A narrow strip closes the upper rear edge of a robot's tray, just below a rider's hands. Measured forward of the drive axle and up from the floor, it joins the tray's main upper piece on the plane x = 28 and continues that piece's outer skin, about 350 mm wide there and 3 mm thick. The skin slopes down to the rear, from z = 1053 at the joint. Up to 158 mm to each side of the centre line, the main piece is hollowed for the hands down to z = 1050, and the strip continues that floor. Underneath runs the lower shell, whose top edge is at z = 1029; the two must not touch. Hands brush against it, but it carries no other load. The joint must not show a step once painted. The workshop makes two a year, for indoor use.

The piece is long and thin, and its only real problem is alignment with the main piece. It is sintered in PA12 like a small shell, with a 3 mm wall (3.6 mm in the slope), then bonded, filled and painted.

At each end of the strip a tongue reaches 8 mm forward behind the main piece's side wall. The tongues are about 3.2 mm thick and 9 mm high. They run straight, while the main piece's wall still curves outward here, so their clearance grows from 0.3 mm at the joint to about 2 mm at the tip: the adhesive must be a thick, gap-filling epoxy. They stop the ends from standing proud sideways while the bond sets, and add area to a joint that would otherwise be only a 3 mm butt edge. Nothing sets the strip's height, so it is taped flush with the main piece until the bond has set.

The tongues' roots start 166 mm to each side of the centre line, close to the side walls. Carried across the whole width, they would leave a three-cornered bar, about 4 mm each way, under the slope. It would clear the skin by only 0.2 mm, too little to sinter as a gap. The lower edge stays 0.6 mm above the lower shell, so the two painted edges do not rub. Above z = 1050 the middle is cut away to leave the hands free.

The model, in FreeCAD:

```python
"""Tray nape."""

import FreeCAD as App
import Part
from FreeCAD import Vector

SHELL_WALL, SEAM = 3, 0.6
LAP_L, LAP_T, LAP_GAP = 8, 2.2, 0.2  # tongues behind the seams of the shells
TRAY_CREASE = 406
TRAY_NAPE = 28
TRAY_ROWS = [(907, 33, 170, 181, 178, (437, 151), 449), (950, 20, 174, 186, 183, (447, 157), 461), (1015, 11, 176, 188, 185, (448, 158), 463), (1130, 16, 164, 175, 174, (443, 150), 458)]
TRAY_TOP = [(4, 1030), (98, 1120)]
TRAY_SEAM = [(0, 1029), (249, 1020), (480, 989)]
HAND_FRONT, HAND_FLOOR, HAND_HALF = 105, 1050, 158  # the hollow for the rider's hands, between the tray's flanks


def brick(x, y, z):
    """A box between two values on each axis."""
    return Part.makeBox(x[1] - x[0], y[1] - y[0], z[1] - z[0], Vector(x[0], y[0], z[0]))


def tray_section(row, inset=0.0, lift=0.0):
    z, back, rear_half, half, crease_half, (corner_x, corner_y), front = row
    back, r = back + inset, 22

    def spot(x, y):
        return Vector(x, y, z + lift)

    def flank(s):
        a = spot(back + r, s * (rear_half - inset))
        b = spot(TRAY_CREASE - inset / 3, s * (crease_half - inset))
        c = spot(corner_x - inset * 0.9, s * (corner_y - inset * 0.6))
        return [
            Part.Arc(spot(back, s * (rear_half - inset - r)), spot(back + 0.3 * r, s * (rear_half - inset - 0.32 * r)), a).toShape(),
            Part.Arc(a, spot(260, s * (half - inset)), b).toShape(),
            Part.LineSegment(b, c).toShape(),
            Part.Arc(c, spot(front - inset - 0.36 * (front - corner_x), s * corner_y / 2), spot(front - inset, 0)).toShape(),
        ]

    rear = Part.LineSegment(spot(back, -rear_half + inset + r), spot(back, rear_half - inset - r)).toShape()
    return Part.Wire([rear] + flank(1) + flank(-1)[::-1])


def under_tray_top(drop):
    (x0, z0), (x1, z1) = [(x + drop * 0.7, z - drop) for x, z in TRAY_TOP]
    points = [Vector(x, 200, z) for x, z in [(x0, 860), (x0, z0), (x1, z1), (x1, 860), (x0, 860)]]
    return Part.Face(Part.makePolygon(points)).extrude(Vector(0, -400, 0))


def tray_body(wall=0.0):
    rows = [tray_section(row, wall, wall / 3 * (k == 0)) for k, row in enumerate(TRAY_ROWS)]
    return Part.makeLoft(rows, True, False, False, 8).common(under_tray_top(wall))


def below_seam(lift=0.0):
    points = [Vector(x, 200, z + lift) for x, z in TRAY_SEAM]
    curve = Part.BSplineCurve()
    curve.interpolate(points)
    rest = Part.makePolygon([points[-1], Vector(points[-1].x, 200, 860), Vector(points[0].x, 200, 860), points[0]])
    return Part.Face(Part.Wire([curve.toShape()] + rest.Edges)).extrude(Vector(0, -400, 0))


def hand_hollow(grow, half):
    return brick((-10, HAND_FRONT + grow), (-half, half), (HAND_FLOOR - grow, 1140))


def tray_upper():
    shell = tray_body().cut(tray_body(SHELL_WALL))
    shell = shell.cut(below_seam(SEAM))
    shell = shell.fuse(hand_hollow(SHELL_WALL, 200).common(tray_body(SHELL_WALL / 2)))
    return shell.cut(hand_hollow(0, HAND_HALF))


def tray_lap(x, heights, across):
    """A tongue behind a shell's wall. It is rooted on the near side of the seam's plane, and reaches straight across it, along x."""
    near = brick((x - LAP_L, x), across, heights)
    inner = tray_body(SHELL_WALL + LAP_GAP + LAP_T)
    root = tray_body(SHELL_WALL / 2).common(near).cut(inner)
    strip = tray_body(SHELL_WALL + LAP_GAP).common(near).cut(inner)
    ends = [face for face in strip.Faces if abs(face.CenterOfMass.x - x) < 1e-3]
    return [root] + [face.extrude(Vector(LAP_L, 0, 0)) for face in ends]


def make_tray_nape():
    # Only at the ends: carried across, the tongues' roots would leave a bar close under the slope
    tongues = [solid for side in ((-200, -166), (166, 200)) for solid in tray_lap(TRAY_NAPE, (1031, 1040), side)]
    nape = tray_upper().common(brick((0, TRAY_NAPE), (-200, 200), (860, 1140)))
    return nape.fuse(tongues).removeSplitter()


result = make_tray_nape()
Part.show(result)
```
